- Keeps dust out where a motor's power lead enters under a plastic hood.
- Datum: the hood's rim, midway between its screws; x runs toward the lead's exit.
- Hood: 33 mm wide, from x -14.5 to 11.5. Two 5.2 mm feet at y ±13 hold its rim 1.2 mm above the motor's flat top.
- Lead: 7.5 mm round, along x, 4.5 mm above the rim. It leaves through an arched doorway 10.2 mm wide in the hood's front wall, open at the foot, with the wall from about x 9.5 to 11.5 at the rim, leaning back to about 8.5 to 10.7 at the doorway's top. The hood's ceiling is 10 mm above the rim.
- To be left free: a 14 mm wide opening in the motor from x -12 to 7, whose front 0.5 mm may be covered; a cord grip 17.4 mm wide from x 0.75 to 6.45; a 5.5 mm earth lug at (-8.5, 11), whose core runs to the opening.
- The lead's far end is bare at assembly.
- Oil mist, up to 95 °C. 6,000 a year.

Two leaks meet here, under the rim and round the lead. A flat gasket and a separate grommet would leave a gap where they touch, so one moulded nitrile piece does both.

The gasket part is 1.5 mm thick. The hood's feet stop it at 1.2 mm, a squeeze of 20% whatever the screws' torque. Holes of 5.4 mm let the feet through. One window clears grip, earth lug and all but the front 0.4 mm of the opening, and stays at least 2.4 mm from the hood's edge. At the feet the rubber is narrowest, with 0.8 mm outside them and 1.4 mm inside.

At the front a bush rises round the lead. It is 10.7 mm wide for a doorway of 10.2, so closing the hood presses it onto the jacket. Its arched shape, open at the foot like the doorway, lets the hood come straight down over it. Inside the wall an 11.3 mm lip keeps the bush from being drawn out with the lead. At its crown the closed hood squeezes the lip by 0.15 mm under the ceiling and 0.3 mm against the leaning wall, which the rubber takes up.

The lead's hole is closed all round, so the seal is threaded on from the free end. A side pin forms it in the mould.

CAD program (FreeCAD, mm):

```python
"""Outlet seal. A gasket under the outlet, and a bush that its doorway squeezes onto the lead. It is threaded over the lead's free end"""

import FreeCAD as App
import Part
from FreeCAD import Vector

FRONT_L, STACK_L, REAR_L = 22, 114, 22
STACK_REAR = -FRONT_L - STACK_L
BACK = STACK_REAR - REAR_L
WALL = 3
GASKET_T = 1.5
GASKET_GAP = 1.2
OUTLET_Z = -143
OUTLET_W = 33
OUTLET_REAR = 14.5
OUTLET_FRONT = 11.5
OUTLET_SCREW_X = 13
FOOT_D = 5.2
NOTCH_W = 14
SEAL_MARGIN = 0.3
EARTH_X = 11
EARTH_Z = -151.5
LUG_D = 5.5
GRIP_T = 1.8
GRIP_X = (1.8, 5.4)
SADDLE_W = 17.4
LEAD_D = 7.5
LEAD_H = 4.5
BUSH_D = 10.2
BUSH_SQUEEZE = 0.5
BUSH_START = 7
BUSH_LIP_D = 11.3
BUSH_LIP_L = 1.8
OUTLET_SCREWS = [(0, -OUTLET_SCREW_X), (0, OUTLET_SCREW_X)]


def fillet_upright(shape, radius):
    """Round the upright edges of a flat plate."""
    return shape.makeFillet(radius, [e for e in shape.Edges if e.BoundBox.ZLength > GASKET_T / 2])


def arch(d, x0, x1):
    """A doorway round the lead, from x0 to x1, a little wider at the foot."""
    right, left = Vector(x0, d / 2, LEAD_H), Vector(x0, -d / 2, LEAD_H)
    top = Part.Arc(right, Vector(x0, 0, LEAD_H + d / 2), left).toShape()
    foot = Part.makePolygon([left, Vector(x0, -d / 2 - 0.2, 0), Vector(x0, d / 2 + 0.2, 0), right])
    return Part.Face(Part.Wire([top] + foot.Edges)).extrude(Vector(x1 - x0, 0, 0))


rear, front, lug = BACK + WALL - OUTLET_Z, GRIP_X[1] + GRIP_T / 2 + SEAL_MARGIN, LUG_D + 2 * SEAL_MARGIN
bottom = -(GASKET_T + GASKET_GAP) / 2

window = Part.makeBox(EARTH_Z - OUTLET_Z + lug / 2 - rear, EARTH_X + lug / 2, GASKET_T, Vector(rear, 0, bottom))
for start, width in ((rear, NOTCH_W), (GRIP_X[0] - GRIP_T / 2 - SEAL_MARGIN, SADDLE_W)):
    w = width + 2 * SEAL_MARGIN
    window = window.fuse(Part.makeBox(front - start, w, GASKET_T, Vector(start, -w / 2, bottom)))
window = fillet_upright(window.removeSplitter(), 0.5)

seal = Part.makeBox(OUTLET_FRONT + OUTLET_REAR, OUTLET_W, GASKET_T, Vector(-OUTLET_REAR, -OUTLET_W / 2, bottom))
seal = fillet_upright(seal, 1).cut(window)
for x, y in OUTLET_SCREWS:
    seal = seal.cut(Part.makeCylinder(FOOT_D / 2 + 0.1, GASKET_T, Vector(x, y, bottom)))

seal = seal.fuse(arch(BUSH_D + BUSH_SQUEEZE, BUSH_START + BUSH_LIP_L, OUTLET_FRONT))
seal = seal.fuse(arch(BUSH_LIP_D, BUSH_START, BUSH_START + BUSH_LIP_L))
seal = seal.cut(Part.makeCylinder(LEAD_D / 2, OUTLET_FRONT, Vector(0, 0, LEAD_H), Vector(1, 0, 0)))

result = seal.removeSplitter()
Part.show(result)
```
